This is the fixed housing at the front of a robot's forearm. It holds the reducer that rolls the wrist. z runs forward from the forearm's front face.

- Forearm: 124 mm bore, 29 deep, then 112 mm for 6 more, which takes the heads of the reducer's screws; flange 158 across; M6 threads at radius 73, at 60°, 90° and 120° above and below the horizontal. The screws must go in from outside with the wrist complete.
- Reducer: 112 across, seated at z = −16, output forward; eight M5 on 100, from behind.
- Input shaft: 47 × 9 bearing directly behind the reducer.
- Rotating hub: 100 mm neck with a 120 × 7 seal at z = 67 to 74; then a 128 mm flange. The turning wrist begins at z = 90.
- Zeroing gauge at z = 30, on one side: 6 mm pin, two M5, 34 apart.

Bending reaches 470 N m vertically and 350 sideways; torque 150 N m. Coolant mist outside, grease inside. 1,500 a year.

All the fits share one axis, so this is a ring turned all over. A cored A356 sand casting saves cutting out a solid billet 158 mm across.

The rear spigot is 123.97 mm across and 28 mm long. Its 12 mm end wall carries the reducer on one side and the 47 mm bearing seat in its thickness. Ahead of it the bore is 112 mm to z = 67, then 120 mm for the seal and 130 mm round the hub's flange. The front stops at z = 89, 1 mm from the turning wrist.

The outside is 146 mm, so the screws at radius 73 would be half buried. Six flutes 16 mm wide open them from the side, down to an 8 mm flange. The wall behind a flute is 11.5 mm beside the reducer, but only 2.5 mm at the mouth, where there is little load.

Under 470 N m the worst screw takes about 1.1 kN. A milled flat at radius 67 seats the gauge.

CAD program (build123d, mm):

```python
"""Wrist root. Here z runs forward from the elbow's axis: the forearm's front face, the brief's z = 0, lies at z = 390. A4 is the wrist's roll."""

import math
from collections import namedtuple
from build123d import *

FOREARM_LENGTH = 670
PITCH = {3: 0.5, 4: 0.7, 5: 0.8, 6: 1, 8: 1.25, 10: 1.5, 12: 1.75, 14: 1.5, 16: 2, 20: 2.5}  # M14 is a fine thread
TAP_DRILL = {3: 2.5, 4: 3.3, 5: 4.2, 6: 5, 8: 6.8, 10: 8.5, 12: 10.2, 14: 12.5, 16: 14, 20: 17.5}
CLEAR = {3: 3.4, 4: 4.5, 5: 5.5, 6: 6.6, 8: 9, 10: 11, 12: 13.5, 16: 17.5, 20: 22}
LEAD_IN = 0.5  # chamfer at the mouth of a seat and on the end of a spigot
PLAY = 0.03  # a spigot or a sliding shaft end under its H7 bore
SEATED = 0.016
X = Vector(1, 0, 0)
Y = Vector(0, 1, 0)
Holes = namedtuple("Holes", "name on spots d depth kind")
Round = namedtuple("Round", "outside inside", defaults=[None])  # a turned piece: corners (radius, z), z rising
CENTRE = [(0, 0)]


def polar(r, degrees):
    return r * math.cos(math.radians(degrees)), r * math.sin(math.radians(degrees))


def ring(pcd, count, first=0):
    return [polar(pcd / 2, first + 360 * k / count) for k in range(count)]


def grid(xs, ys):
    return [(x, y) for x in xs for y in ys]


def facing(origin, normal, x_dir=None):
    return Plane(origin, x_dir=x_dir or (Y if abs(Vector(normal).X) > 0.9 else X), z_dir=normal)


def shifted(on, x=0, y=0, z=0):
    return Plane(on.from_local_coords((x, y, z)), on.x_dir, on.z_dir)


def flipped(on):
    return Plane(on.origin, on.x_dir, -on.z_dir)


def outline(corners, radius=0):
    face = Face(Wire.make_polygon(corners))
    return face.fillet_2d(radius, face.vertices()) if radius else face


def oblong(x0, x1, y0, y1, radius=0):
    return outline([(x0, y0), (x1, y0), (x1, y1), (x0, y1)], radius)


def turned(profile, on=Plane.XY, mode=Mode.ADD):
    """Revolves corners (radius, height) about the plane's normal."""
    revolve(outline([on.from_local_coords((r, 0, z)) for r, z in profile]), Axis(on.origin, on.z_dir), mode=mode)


def steps(*rows):
    """Corners of a turned outline from rows (diameter, from, to), with a lead-in at both ends and on each rising or falling edge."""
    corners = []
    for k, (d, z0, z1) in enumerate(rows):
        before, after = rows[k - 1][0] if k else 0, rows[k + 1][0] if k + 1 < len(rows) else 0
        corners += [(d / 2 - LEAD_IN, z0), (d / 2, z0 + LEAD_IN)] if d - before > 3 else [(d / 2, z0)]
        corners += [(d / 2, z1 - LEAD_IN), (d / 2 - LEAD_IN, z1)] if d - after > 3 else [(d / 2, z1)]
    return corners


def bores(*rows):
    """The same for a stepped bore, with a lead-in at both mouths."""
    corners = [(d / 2, z) for d, z0, z1 in rows for z in (z0, z1)]
    (r0, z0), (r1, z1) = corners[0], corners[-1]
    first = [(r0 + LEAD_IN, z0), (r0, z0 + LEAD_IN)] if r0 > 4 else [(r0, z0)]
    last = [(r1, z1 - LEAD_IN), (r1 + LEAD_IN, z1)] if r1 > 4 else [(r1, z1)]
    return first + corners[1:-1] + last


def lathe_blank(shape):
    inside = shape.inside or [(0, shape.outside[0][1]), (0, shape.outside[-1][1])]
    turned(shape.outside + inside[::-1])


def slab(face, z0, z1, on=Plane.XY, mode=Mode.ADD):
    extrude(on.offset(z0) * face, amount=z1 - z0, dir=on.z_dir, mode=mode)


def hole_profile(h):
    r, point = h.d / 2, 1 / math.tan(math.radians(59))
    if h.kind == "tap":
        core, deep = TAP_DRILL[h.d] / 2, h.depth + 2 * PITCH[h.d]
        return [(0, 0), (r, 0), (r, -h.depth), (core, -h.depth), (core, -deep), (0, -deep - core * point)]
    if h.kind == "seat":
        return [(0, 0), (r + LEAD_IN, 0), (r, -LEAD_IN), (r, -h.depth), (0, -h.depth)]
    if h.kind == "ream":
        return [(0, 0), (r, 0), (r, -h.depth), (r - 0.1, -h.depth), (r - 0.1, -h.depth - 1), (0, -h.depth - 1 - (r - 0.1) * point)]
    return [(0, 0), (r, 0), (r, -h.depth), (0, -h.depth - r * point * (h.kind in ("drill", "pin")))]


def drill(*patterns):
    for h in patterns:
        tool = Solid.revolve(outline([(r, 0, z) for r, z in hole_profile(h)]), 360, Axis.Z)
        add([shifted(h.on, x, y).location * tool for x, y in h.spots], mode=Mode.SUBTRACT, clean=False)


BEARINGS = {"6000": (10, 26, 8), "6900": (10, 22, 6), "6003": (17, 35, 10), "688": (8, 16, 5), "6805": (25, 37, 7), "6906": (30, 47, 9)}  # all sealed on both sides
SEAL_WIDTH = 7
WAVE_D = 112
WAVE_HOUSING_TAPS = Holes("housing", flipped(Plane.XY), ring(100, 8, 22.5), 5, 10, "tap")
GAUGE_SCREWS = grid((-17, 17), (0,))
FEELER = 6


def gauge_holes(on, guide, tapped=8):
    return [Holes("gauge holder", on, GAUGE_SCREWS, 5, tapped, "tap"), Holes("gauge pin", on, CENTRE, FEELER, guide, "ream")]


UNDER = flipped(Plane.XY)
FOREARM_FRONT = 390
FOREARM_FLANGE_R, ROOT_SPIGOT, ROOT_SCREW_ANGLES = 79, 124, (60, 90, 120, -60, -90, -120)
ROOT_SCREWS = [polar(FOREARM_FLANGE_R - 6, a) for a in ROOT_SCREW_ANGLES]
WRIST_R, WRIST_REAR = 73, -190  # the wrist's drum, and its seam from the wrist centre
SEAM = FOREARM_LENGTH + WRIST_REAR
A4_UNIT, ROOT_WALL = 374, 12  # the seat of the A4 reducer
A4_INPUT_BEARING = A4_UNIT - BEARINGS["6906"][2]
ROOT_REAR, ROOT_SCREW_SEAT, HUB_FLANGE = A4_UNIT - ROOT_WALL, FOREARM_FRONT + 8, 14
HUB_SEAL, HUB_SEAL_SEAT = (100, 120), SEAM - HUB_FLANGE - 2 - SEAL_WIDTH
ROOT_BLANK = Round(steps((ROOT_SPIGOT - PLAY, ROOT_REAR, FOREARM_FRONT), (2 * FOREARM_FLANGE_R, FOREARM_FRONT, ROOT_SCREW_SEAT), (2 * WRIST_R, ROOT_SCREW_SEAT, SEAM - 1)),
                   bores((42, ROOT_REAR, A4_INPUT_BEARING), (47 - SEATED, A4_INPUT_BEARING, A4_UNIT), (WAVE_D, A4_UNIT, HUB_SEAL_SEAT), (HUB_SEAL[1], HUB_SEAL_SEAT, HUB_SEAL_SEAT + SEAL_WIDTH),
                         (130, HUB_SEAL_SEAT + SEAL_WIDTH, SEAM - 1)))
A4_GAUGE, ROOT_FLAT = facing((67, 0, 420), X), 26
ROOT_FLUTES = Holes("flutes over the root screws", Plane.XY.offset(SEAM - 1), [polar(WRIST_R + 2.5, a) for a in ROOT_SCREW_ANGLES], 16, SEAM - 1 - ROOT_SCREW_SEAT, "flat")
ROOT_HOLES = [Holes("root screws", UNDER.offset(-FOREARM_FRONT), ROOT_SCREWS, CLEAR[6], 8.5, "drill"),
              Holes("reducer screws", UNDER.offset(-ROOT_REAR), WAVE_HOUSING_TAPS.spots, CLEAR[5], ROOT_WALL + 1, "drill"), *gauge_holes(A4_GAUGE, 12)]

with BuildPart() as root:
    lathe_blank(ROOT_BLANK)
    slab(oblong(-40, 40, -ROOT_FLAT / 2, ROOT_FLAT / 2), 0, 10, A4_GAUGE, Mode.SUBTRACT)
    drill(ROOT_FLUTES, *ROOT_HOLES)

result = root.part
```
